Each hinge of a pool cleaner's lid has a 4 mm pin lying in an open notch in a fin, and this part must keep the pin down and cover the well around it. Take the fin's top as z = 0 and the 2.3 mm pilot hole for a 2.9 mm screw as x = 0. The pin's axis is then at x 13, z −2.1, across the well, which is 16.7 wide at this height and begins at x −19.9. Two lid arms, with inner faces 4.4 from the middle, turn on the pin and must stay free; ahead of x 4 they remain below the fin's top. The deck around the well is about 3.8 above the fin. Loads are those of a 0.3 kg lid opened by hand, in full sun and pool water. 40,000 are needed a year.

One small plate does both jobs. Its front part is 16.2 wide and fills the well over the arms' tails. From x 4 it narrows to a tongue 7.8 wide, which passes between the arms with 0.5 mm a side and reaches 6 mm beyond the pin's axis. The pin then has 0.1 mm of room under it and cannot climb out of its notch.

The plate is 3.3 thick, so it stays just below the deck. It lies in the sun, so it is moulded in ASA, parted at its flat underside with 1° of draft.

A recess 1.3 deep takes the lower part of the screw's head and leaves 2 mm of plastic under it. The rest of the pan head stands 1.1 mm proud.

CAD program (FreeCAD, mm):

```python
"""Hinge keeper. Covers a hinge well, flush with the deck, and holds the pin down; z = 0 on the fin, x = 0 at its screw"""

import FreeCAD as App
import Part
from FreeCAD import Vector
from math import radians, sqrt, tan

DRAFT = 1.0
FINE_DRAFT = 0.6
CLEAR = {2.2: 2.6, 2.9: 3.3, 3.5: 3.9, 4.2: 4.6}
HINGE_X = -76
HINGE_W = 16
HINGE_SCREW_X = -89
HINGE_WELL_X = (-108.5, -55)
KEEPER_T = 3.3


def outline(points, z):
    """A closed wire at z through square (x, y) corners; a third number rounds that corner."""
    corners = [Vector(p[0], p[1], z) for p in points]
    spots, edges = [], []
    for k, here in enumerate(corners):
        if len(points[k]) < 3:
            spots.append([here])
            continue
        r = points[k][2]
        a = (corners[k - 1] - here).normalize()
        b = (corners[(k + 1) % len(corners)] - here).normalize()
        spots.append([here + a * r, here + (a + b) * (r * (1 - 1 / sqrt(2))), here + b * r])
    for spot, following in zip(spots, spots[1:] + spots[:1]):
        if len(spot) == 3:
            edges.append(Part.Arc(*spot).toShape())
        edges.append(Part.LineSegment(spot[-1], following[0]).toShape())
    return Part.Wire(edges)


KEEPER_FRONT = HINGE_WELL_X[0] - HINGE_SCREW_X + 0.1

half, tongue, reach = HINGE_W / 2 + 0.1, 3.9, HINGE_X - HINGE_SCREW_X + 6


def section(z):
    """The keeper's outline at height z, drawn in by the draft."""
    i = z * tan(radians(DRAFT))
    edge = [
        (KEEPER_FRONT + i, half - i, 1 - i),
        (4 - i, half - i),
        (4 - i, tongue - i, 0.4 + i),
        (reach - i, tongue - i),
    ]
    return outline([(x, -y, *r) for x, y, *r in edge] + edge[::-1], z)


keeper = Part.makeLoft([section(0), section(KEEPER_T)], True, True)

# screw hole, with a recess for the head that widens toward the top
depth = KEEPER_T - 2
head = Part.makeCone(3, 3 + depth * tan(radians(FINE_DRAFT)), depth, Vector(0, 0, 2))
shank = Part.makeCylinder(CLEAR[2.9] / 2, 2)
keeper = keeper.cut(head).cut(shank)

result = keeper
Part.show(result)
```
